In a heavy robot arm this rod joins a crank to the tail of the forearm, pushing and pulling with 43 kN under load and 118 kN at the drive's peak. Its two parallel axes are 1,050 mm apart; at each, an 86 mm wide fork holds a 50 mm pin with two tapered roller bearings, 80 mm outside and 20 mm wide, and two 80 mm seals, 8 mm wide, and near the upper end the rod swings in a slot only 62 mm wide. With the arm overrun at full stretch, the crank's hub comes 8 mm past the straight line between the axes, about 390 mm from the lower one, and falls away at 11° toward the upper axis and at 8° toward the lower, where its face ends 215 mm from that axis. On one side of the rod the hub's rim stands 28.5 mm from the rod's middle plane. At full stretch a polyurethane buffer on the crank, 90 mm long and 70 mm wide, meets the rod about 110 mm from the lower axis, with its face tilted 10° to the line. Make 800 a year, for dusty plants.

A straight bar would hit the crank's hub, so the link bows away from it. Its near edge dips to 23 mm beyond the line of the axes, which leaves about 15 mm of air there and 12 mm where the hub's face ends, 215 mm from the lower axis. Between the lower eye and the bend this edge runs straight, at 10.5° to the line, so that the crank's buffer meets it flat.

The bow turns a pure push into bending. Around the bend the section is about 130 mm deep and 52 mm thick, with its middle some 89 mm off the line. At 118 kN, bending and direct stress add up to about 90 MPa, comfortable for ductile iron. The 52 mm also leaves 5 mm each side in the narrow slot, but only 2.5 mm beside the hub's rim, so the rod must not grow thicker.

Sand casting gives the curved, deepening shape directly. The eyes are 120 mm across and 82 mm wide, 2 mm clear of each fork cheek. Each has two 80 mm seats, ground in line, against a shoulder bored to 73 mm that bears on the outer rings and clears the cages.

The part in build123d (millimetres):

```python
"""Rear link: x runs from the lower axis to the upper, y along the pins, and +z faces the crank's hub."""

import math
from collections import namedtuple
from build123d import *

Facing = namedtuple("Facing", "at d inner", defaults=[0])  # a round or ring-shaped face
Flat = namedtuple("Flat", "at length width")  # a face within a rectangle
Seat = namedtuple("Seat", "at d depth")  # a bore with a lead-in
Spigot = namedtuple("Spigot", "at d depth outer")  # a journal with a lead-in, and its shoulder
Groove = namedtuple("Groove", "at d cord")  # in a face, for an O-ring of that bore and cord
Gap = namedtuple("Gap", "at length width depth")  # between the prongs of a fork
ArcSlots = namedtuple("ArcSlots", "at d width depth spans")  # round-ended, on a circle; spans: (from, to) in degrees
KeySeat = namedtuple("KeySeat", "d z length")  # in a shaft along z, on its +x side
Keyway = namedtuple("Keyway", "d z0 z1 width rise", defaults=[6, 2.8])  # in a hub; DIN 6885
Neck = namedtuple("Neck", "d z0 z1")  # a round-cornered relief in a shaft
ClipGroove = namedtuple("ClipGroove", "d z0 z1")  # in a shaft, for a circlip; DIN 471
Spline = namedtuple("Spline", "d end way length", defaults=[30])  # on the end of a shaft that points this way along z
Holes = namedtuple("Holes", "at spots d depth kind sink fine", defaults=["clear", None, None])  # sink: counterbore (d, depth); fine: pitch
Races = namedtuple("Races", "d levels ball outer", defaults=[False])  # two rows of balls, each as one bead
Teeth = namedtuple("Teeth", "count z0 z1")
WAYS = {"+X": (1, 0, 0), "-X": (-1, 0, 0), "+Y": (0, 1, 0), "-Y": (0, -1, 0), "+Z": (0, 0, 1), "-Z": (0, 0, -1)}


def on(way, x=0, y=0, z=0):
    """The plane through a point that faces along an axis."""
    return Plane((x, y, z), x_dir=(0, 0, 1) if "X" in way else (1, 0, 0), z_dir=WAYS[way])


def sides(y, x=0, z=0, middle=0):
    """The two planes that face outward, y to each side of the middle."""
    return [on("+Y", x, middle + y, z), on("-Y", x, middle - y, z)]


def polar(radius, angle):
    return radius * math.cos(math.radians(angle)), radius * math.sin(math.radians(angle))


def mirrored(half):
    """A whole outline from the corners on one side of its first axis."""
    return half + [(u, -v, *rest) for u, v, *rest in reversed(half) if v]


def sleeve(outside, bore, z0, z1):
    return [(bore, z0), (outside, z0), (outside, z1), (bore, z1)]


ARM_LENGTH = 1050
STOCK = 4
DRAFT = 1.5
FACE_CLEAR = 9  # what a cutter clears above a machined face
LEAD_IN = 0.6
PITCH = {4: 0.7, 5: 0.8, 6: 1, 8: 1.25, 10: 1.5, 12: 1.75, 16: 2, 20: 2.5}
CLEAR = {4: 4.5, 5: 5.5, 6: 6.6, 8: 9, 10: 11, 12: 13.5, 16: 17.5}  # ISO 273
TAP_RUN_OUT = 2.5  # pitches of drilled hole under a thread
DRILL_POINT = 0.3  # length of a 118 degree point, in diameters
KEY = 6
KEY_DEPTH = 3.5
PRESSURE_ANGLE = 20
BACKLASH = 0.08
SPLINE_MODULE = 1
SPLINE_PLAY = 0.04
SPLINE_NECK = 12
NECK_RADIUS = 1.5
LIMITS = {"k5": {20: (2, 11), 35: (2, 13), 50: (2, 13), 55: (2, 15), 100: (3, 18)},
          "g5": {20: (-16, -7)}, "g6": {100: (-34, -12)}, "g8": {120: (-66, -12)}, "G6": {55: (10, 29), 80: (10, 29)},
          "M6": {27: (-17, -4), 42: (-20, -4), 44: (-20, -4), 55: (-24, -5), 80: (-24, -5)},
          "N6": {55: (-33, -14), 80: (-33, -14), 110: (-38, -16)}, "P7": {125: (-68, -28), 180: (-68, -28)}}
GROOVES = {4: (5.2, 3.2), 2: (2.8, 1.55)}  # width and depth for each cord


def fit(d, band):
    """A journal or seat is drawn in the middle of its band."""
    return round(d + sum(LIMITS[band][d]) / 2000, 2)


EYE_D = 120
EYE_HALF = 41
LINK_SIDE = [(0, -54), (410, -160, 200), (ARM_LENGTH, -34), (ARM_LENGTH, 54), (900, 50, 300), (390, -26, 200), (0, 46)]
LINK_HALF, LINK_BEARING_Y, LINK_SEAT, LINK_SHOULDER = 26, 11, fit(80, "N6"), 73  # the shoulder bears on the cups only, and clears the cages
LINK_EYE = [(56, 0), (60, -EYE_HALF - STOCK), (EYE_D - 3, -EYE_HALF - STOCK, 3), (EYE_D, 0), (EYE_D - 3, EYE_HALF + STOCK, 3),
            (60, EYE_HALF + STOCK)]
LINK_CUTS = {way: [cut for x in (0, ARM_LENGTH) for cut in (Facing(on(way, x, y), 130), Seat(on(way, x, y), LINK_SEAT, EYE_HALF - LINK_BEARING_Y))]
             for way, y in (("+Y", EYE_HALF), ("-Y", -EYE_HALF))}
LINK_CUTS["+Y"] += [Seat(on("+Y", x, LINK_BEARING_Y), LINK_SHOULDER, 2 * LINK_BEARING_Y + 1) for x in (0, ARM_LENGTH)]
LINK_TOOLING_SPOTS = [(x, v) for x in (45, ARM_LENGTH - 45) for v in (-21, 21)]
LINK_TOOLING = [Holes(at, LINK_TOOLING_SPOTS, d, depth + STOCK, "pointed") for d, depth in ((CLEAR[6], EYE_HALF), (14, 8))
                for at in sides(EYE_HALF + STOCK)]


def spline_neck(spline):
    d, end, way, length = spline
    return Neck(d - 4.7 * SPLINE_MODULE, *sorted(end - way * z for z in (length, length + SPLINE_NECK)))


def spline_teeth(spline):
    d, end, way, length = spline
    return Teeth(d // SPLINE_MODULE - 2, *sorted((end, end - way * length)))


def outline(corners, at=Plane.XY):
    """A sketch through corners (u, v) or (u, v, radius)."""
    points = [c[:2] for c in corners]
    if sum(a[0] * b[1] - a[1] * b[0] for a, b in zip(points, points[1:] + points[:1])) < 0:
        points.reverse()
    with BuildSketch(at, mode=Mode.PRIVATE) as sketch:
        Polygon(*points, align=None)
        for u, v, radius in (c for c in corners if len(c) == 3):
            fillet(sketch.vertices().sort_by_distance((u, v, 0))[0], radius)
    return sketch.sketch


def turned(profile, at=Plane.XY, mode=Mode.ADD, arc=360):
    """Revolves a profile of (diameter, z) about the plane's z axis."""
    section = Plane(at.origin, x_dir=at.x_dir, z_dir=-at.y_dir)
    return revolve(outline([(d / 2, *rest) for d, *rest in profile], section), Axis(at.origin, at.z_dir), arc, mode=mode)


def rod(d, z0, z1, at=Plane.XY, mode=Mode.ADD):
    with Locations(at.offset((z0 + z1) / 2)):
        Cylinder(d / 2, abs(z1 - z0), mode=mode)


def prism(corners, z0, z1, at=Plane.XY, mode=Mode.ADD):
    extrude(outline(corners, at.offset(z0)), z1 - z0, dir=at.z_dir, mode=mode)


def slab(corners, at, heights, edge=0):
    """A cast block: an outline drawn with draft from the parting plane to each height, its far edges rounded."""
    with BuildPart(mode=Mode.PRIVATE) as block:
        for height in heights:
            way = at.z_dir * math.copysign(1, height)
            face = outline(corners, at).face()
            extrude(face if height > 0 else -face, abs(height), dir=way, taper=DRAFT)
            if edge:
                fillet(block.faces().sort_by(Axis(at.origin, way))[-1].edges(), edge)
    return block.part


def pitch_of(holes):
    return holes.fine or PITCH[holes.d]


def hole_profile(holes):
    d, depth = holes.d, holes.depth
    top = [(0, STOCK), (d, STOCK)]
    if holes.sink:
        wide, deep = holes.sink
        top = [(0, STOCK), (wide, STOCK), (wide, -deep), (d, -deep)]
    if holes.kind == "tap":
        core, floor = round(d - pitch_of(holes), 1), depth + TAP_RUN_OUT * pitch_of(holes)
        return top + [(d, -depth), (core, -depth), (core, -floor), (0, -floor)]
    floor = depth if holes.kind in ("ream", "bore") else depth + 1
    return top + [(d, -floor), (0, -floor - DRILL_POINT * d * (holes.kind == "pointed"))]


def machine(*groups):
    """Cuts lists of machined features from the part being built."""
    for cut in (cut for group in groups for cut in group):
        match cut:
            case Facing(at, d, inner):
                turned(sleeve(d, inner, 0, FACE_CLEAR), at, Mode.SUBTRACT)
            case Flat(at, length, width):
                with Locations(at.offset(FACE_CLEAR / 2)):
                    Box(length, width, FACE_CLEAR, mode=Mode.SUBTRACT)
            case Seat(at, d, depth):
                mouth = d + 2 * LEAD_IN
                turned([(0, 1), (mouth, 1), (mouth, 0), (d, -LEAD_IN), (d, -depth), (0, -depth)], at, Mode.SUBTRACT)
            case Spigot(at, d, depth, outer):
                tip = d - 2 * LEAD_IN
                turned([(tip, 1), (tip, 0), (d, -LEAD_IN), (d, -depth), (outer, -depth), (outer, 1)], at, Mode.SUBTRACT)
            case Groove(at, d, cord):
                width, depth = GROOVES[cord]
                turned(sleeve(d + 2 * width, d, -depth, 1), at, Mode.SUBTRACT)
            case Gap(at, length, width, depth):
                with Locations(at.offset(-depth / 2)):
                    Box(length, width, depth, mode=Mode.SUBTRACT)
            case ArcSlots(at, d, width, depth, spans):
                with BuildSketch(at, mode=Mode.PRIVATE) as slots:
                    for start, end in spans:
                        SlotArc(Edge.make_circle(d / 2, start_angle=start, end_angle=end), width)
                extrude(slots.sketch, depth, dir=-at.z_dir, mode=Mode.SUBTRACT)
            case KeySeat(d, z, length):
                with BuildSketch(on("+X", d / 2 - KEY_DEPTH, 0, z), mode=Mode.PRIVATE) as slot:
                    SlotOverall(length, KEY)
                extrude(slot.sketch, KEY_DEPTH, mode=Mode.SUBTRACT)
            case Keyway(d, z0, z1, width, rise):
                prism(mirrored([(0, width / 2), (d / 2 + rise, width / 2)]), z0, z1, mode=Mode.SUBTRACT)
            case Neck(d, z0, z1):
                turned([(d, z0, NECK_RADIUS), (d + 8, z0), (d + 8, z1), (d, z1, NECK_RADIUS)], mode=Mode.SUBTRACT)
            case ClipGroove(d, z0, z1):
                turned(sleeve(d + 8, d, z0, z1), mode=Mode.SUBTRACT)
            case Spline():
                machine([spline_neck(cut)])
                count, z0, z1 = spline_teeth(cut)
                add(tooth_gaps(Teeth(count, z0 - NECK_RADIUS, z1 + NECK_RADIUS), SPLINE_MODULE, SPLINE_PLAY), mode=Mode.SUBTRACT)
            case Races(d, levels, ball, outer):
                with Locations(*[(0, 0, z) for z in levels]):
                    Torus(d / 2, ball / 2 + 0.03 * outer, mode=Mode.SUBTRACT if outer else Mode.ADD)
            case Holes():
                drill = turned(hole_profile(cut), mode=Mode.PRIVATE)
                with Locations(cut.at), Locations(*cut.spots):
                    add(drill, mode=Mode.SUBTRACT)


def half_tooth(count, module, radius, backlash=BACKLASH):
    """Half the angle, in degrees, that an involute tooth takes up at a radius."""
    pitch_radius, pressure = module * count / 2, math.radians(PRESSURE_ANGLE)
    there = math.acos(min(1, pitch_radius * math.cos(pressure) / radius))
    return math.degrees((math.pi * module / 2 - backlash) / (2 * pitch_radius) + math.tan(pressure) - pressure - math.tan(there) + there)


def tooth_gaps(teeth, module, backlash):
    pitch_radius = module * teeth.count / 2
    root, tip = pitch_radius - 1.25 * module, pitch_radius + 1.1 * module
    start = max(root, pitch_radius * math.cos(math.radians(PRESSURE_ANGLE)))
    foot, *flank = [polar(r, 180 / teeth.count - half_tooth(teeth.count, module, r, backlash)) for r in (root, start, pitch_radius, tip)]
    with BuildPart(mode=Mode.PRIVATE) as gaps:
        with BuildSketch(Plane.XY.offset(teeth.z0)):
            with PolarLocations(0, teeth.count, 180 / teeth.count):
                add(tooth_gap([foot], flank))
        extrude(amount=teeth.z1 - teeth.z0, dir=(0, 0, 1))
    return gaps.part


def tooth_gap(floor, flank, at=Plane.XY):
    """The gap between two teeth, from the corners of its floor and an odd number of points on one flank."""
    with BuildSketch(at, mode=Mode.PRIVATE) as gap:
        with BuildLine():
            Polyline(*dict.fromkeys([(floor[0][0], 0), *floor, flank[0]]))
            for k in range(0, len(flank) - 1, 2):
                ThreePointArc(*flank[k:k + 3])
            Line(flank[-1], (flank[-1][0], 0))
            mirror(about=Plane.XZ)
        make_face()
    return gap.sketch


def rear_link_skin():
    with BuildPart() as skin:
        add(slab(LINK_SIDE, Plane.XZ, [LINK_HALF, -LINK_HALF], 8))
        for x in (0, ARM_LENGTH):
            rod(EYE_D - 20, -EYE_HALF, EYE_HALF, on("+Y", x), Mode.SUBTRACT)
            turned(LINK_EYE, on("+Y", x))
    return skin.part


with BuildPart() as link:
    add(rear_link_skin())
    machine(*LINK_CUTS.values(), LINK_TOOLING)

result = link.part
```
